Four of these stand between the swinging arms of a lift and the frame that they raise.
- Each joins two parallel 20 mm pins, 78 mm apart, and pushes the upper one up.
- At both ends it works in a fork with a 14 mm gap. The upper fork's floor is 20 mm from its pin.
- Each pin turns in a dry bush: 23 mm seat, 12 mm long, with a flange 1.5 mm thick on one side. The swing is about 30° each way at the lower pin.
- The lift raises 6.4 kN. If the load rocks onto two links, one carries 3.2 kN.
- All four must match in length, or the frame tilts.
- No lubrication. 1,200 a year.

Matching length is the hard part; strength is easy. I laser-cut the blank from 12 mm S355 and bore both eyes in one set-up, so the 78 mm comes from the machine and not from the cut edge.

The thickness follows from the fork: 12 mm of link and a 1.5 mm flange leave 0.5 mm free in the 14 mm gap. It also backs the whole length of the bush. The faces stay as rolled, though, and hot-rolled 12 mm plate can be more than 0.5 mm over, which would jam the link in its fork. So the plate must be gauged before it is cut, and none over 12.3 mm used: 14 - 12.3 - 1.5 = 0.2 mm then stays free.

The bar is 36 mm wide with fully round ends. Their 18 mm radius clears the fork's floor by 2 mm and leaves 6.5 mm of steel round each seat. At 3.2 kN the shank sees 3,200 / (36 x 12) = 7 MPa, and the bush 3,200 / (20 x 12) = 13 MPa. A waisted shank would save little, so the sides stay straight. The links are tumbled and blackened.

The model, in CadQuery:

```python
"""Link."""

import cadquery as cq

LEAD_IN = 0.5
LINK_L = 78
LINK_W = 36
LINK_T = 12
PIN_SEAT = 23

eyes = [(0, 0), (LINK_L, 0)]

result = (
    cq.Workplane("XY")
    .center(LINK_L / 2, 0)
    .slot2D(LINK_L + LINK_W, LINK_W)
    .extrude(LINK_T)
    .faces(">Z")
    .workplane(origin=(0, 0, LINK_T))
    .pushPoints(eyes)
    .cskHole(PIN_SEAT, PIN_SEAT + 2 * LEAD_IN, 90)
)
```
